Three laser beams start from fibre collimators at one end of an aluminium optical plate. This part holds the collimators and closes the end of the light cover.

Datum: the plate's top face, on the cover's centreline, at the plane where the collimators' flanges seat. The beams run level and parallel, 40 mm above the plate, at −14, 0 and +14 mm across. Each collimator has an M11 x 0.5 thread 10 mm long and a 12.7 mm flange, with its own tilt screws.

The cover is a black channel standing on the plate, 87 mm wide and 96.5 mm high inside. Two M4 screws come up through the plate at ±30 mm across, 8 mm behind the flange plane, and stand 9 mm out of it.

There is no load beyond the fibres' pull, but a shift of the beams spoils the instrument's focus. Stray light must be absorbed. 200 a year.

Steady pointing and a dark surface lead to a solid block of 6061-T6 aluminium, milled in two set-ups and black anodised. It also moves with temperature like an aluminium plate.

The block is 86 mm wide and 95.5 mm high, so it fills the cover's end with 0.5 mm free at each side and 1 mm on top. The cover can then be lifted off without touching the collimators.

Three 11 mm threaded holes go straight through, 40 mm up and 14 mm apart, which leaves 3 mm of metal between them. The thickness of 16 mm holds the full 10 mm collimator thread. It also leaves 6 mm on either side of the M4 holes in the foot. Those are 13 mm deep, for screws that enter 9 mm. Fine aiming is left to the collimators' tilt screws, so the block needs no adjustment.

The model, in OpenSCAD:

```openscad
// Launch block.

$fn = 96;

BEAM_H = 48;
SHROUD_W = 45;
SHROUD_H = 98;
BEAM_PITCH = 14;
PRISM_STEP = 8;
LAUNCH_SCREWS = [for (s = [-1, 1]) [8, s * 30]];

block_t = 16;
beam_d = 11;
screw_d = 4;
screw_depth = 13;
eps = 0.01;

difference() {
    translate([0, -SHROUD_W + 2, 0])
        cube([block_t, 2 * (SHROUD_W - 2), SHROUD_H - 2.5]);

    // beam holes, through the block
    for (k = [-1, 0, 1])
        translate([-eps, k * BEAM_PITCH, BEAM_H - PRISM_STEP])
            rotate([0, 90, 0])
                cylinder(d = beam_d, h = block_t + 2 * eps);

    // blind screw holes from below
    for (p = LAUNCH_SCREWS)
        translate([p[0], p[1], -eps])
            cylinder(d = screw_d, h = screw_depth + eps);
}
```
